- Stirs a spray tank with the pump's return flow, so that powders do not settle.
- Datum: the centre of its inlet, on the rear wall's outer face; x forward into the tank, y left, z up.
- Inlet: a weld-on tail for 16 mm hose, bore 12 mm.
- Floor at z = -226. Right side wall at y = -628. Front wall's inner face at x = 897.
- A baffle at x = 371 parts the tank in two; its foot may be slotted for the pipe. Both parts must be stirred.
- A sump opens in the floor from x = 673 to 769, y = -253 to -157, and must be swept too.
- The suction pipe, 25 mm thick, lies on the floor from x = 220, y = -90 to x = 741, y = -205, where it turns down into the sump. Left side wall at y = 58.
- Flow: 20 l/min. About 10 m/s is wanted at the outlets.
- Corrosive mix, surging on bumps. 300 a year.

Sediment lies on the floor, so the jets should sweep the whole width from one side. The pipe crosses the tank just inside the rear wall, drops to 35 mm above the floor and runs along the right side to the front wall. That wall closes its end, so it needs no cap, and the pipe is held at both walls and the baffle.

Six holes of 2.5 mm have 29.5 mm² together, and 20 l/min leave them at 11 m/s. The 12 mm bore has nearly four times that area, so all six get much the same pressure.

The holes are 135 mm apart from x = 161. Two serve the short rear part and four the front one, and the jet at x = 701 crosses the sump. They point across the tank and 10° down, and strike the floor about 200 mm out.

A suction pipe that lies on the floor stops the four jets from x = 296 to x = 701, and shelters the 150 to 215 mm of floor between it and the left wall. Its designer is therefore asked to raise its run along the floor by 20 mm, on feet that stand between the jets. A jet along a floor keeps at least half its speed up to a height of about a twentieth of its way. These four reach the pipe after 380 to 470 mm, so that height is 19 to 23 mm, and their faster part passes under. Raised so far, the suction pipe still clears the edge of its opening in the baffle by nearly 2 mm.

It is 16 × 2 mm tube of stainless 304 with two bends of 40 mm radius. The jets are drilled in a jig after bending, so that they all aim the same way.

The model, in build123d:

```python
"""Jet pipe."""

import math
from build123d import *

DECK_Z = 392
RETURN_HOSE = (23, 16)
TANK_X = (-221, 678)
TANK_FLOOR_T = 2
TANK_LOW, TANK_END_T = DECK_Z + TANK_FLOOR_T, 2
RETURN_AT = (285, 620)
SPARGE_Y, SPARGE_H, JETS, JET_X, JET_PITCH, JET_D, JET_DIP = -300, 35, 6, -60, 135, 2.5, 10
JET_R = 40
PIPE_WALL = 2
CUT = Mode.SUBTRACT


def polar(r, angle):
    return r * math.cos(math.radians(angle)), r * math.sin(math.radians(angle))


def boss(d, start, way, length, mode=Mode.ADD):
    """A round boss, or with CUT a bore."""
    add(Solid.make_cylinder(d / 2, length, Plane(start, z_dir=way)), mode=mode)


def route(points, r):
    with BuildLine() as path:
        FilletPolyline(*points, radius=r)
    return path.wire()


def pipe(points, r, d, bore):
    """Tube or hose along straights and bends of radius r."""
    with BuildPart() as tube:
        with BuildSketch(Plane(points[0], z_dir=Vector(points[1]) - Vector(points[0]))):
            Circle(d / 2)
            Circle(bore / 2, mode=CUT)
        sweep(path=route(points, r))
    return tube.part


TANK_L = TANK_X[1] - TANK_X[0]


def jet_path():
    """Across the tank and down, then along its floor to the front wall, which shuts its end."""
    y, z = SPARGE_Y - RETURN_AT[0], TANK_LOW + SPARGE_H - RETURN_AT[1]
    return [(0, 0, 0), (80, 0, 0), (80, y, z), (TANK_L - TANK_END_T, y, z)]


JET_WAY = Vector(0, *polar(1, -JET_DIP))
JET_PLACES = [Vector(JET_X + k * JET_PITCH - TANK_X[0], *jet_path()[-1][1:]) for k in range(JETS)]

with BuildPart() as sparge:
    add(pipe(jet_path(), JET_R, RETURN_HOSE[1], RETURN_HOSE[1] - 2 * PIPE_WALL))
    for place in JET_PLACES:
        boss(JET_D, place, JET_WAY, RETURN_HOSE[1], CUT)

result = sparge.part
```
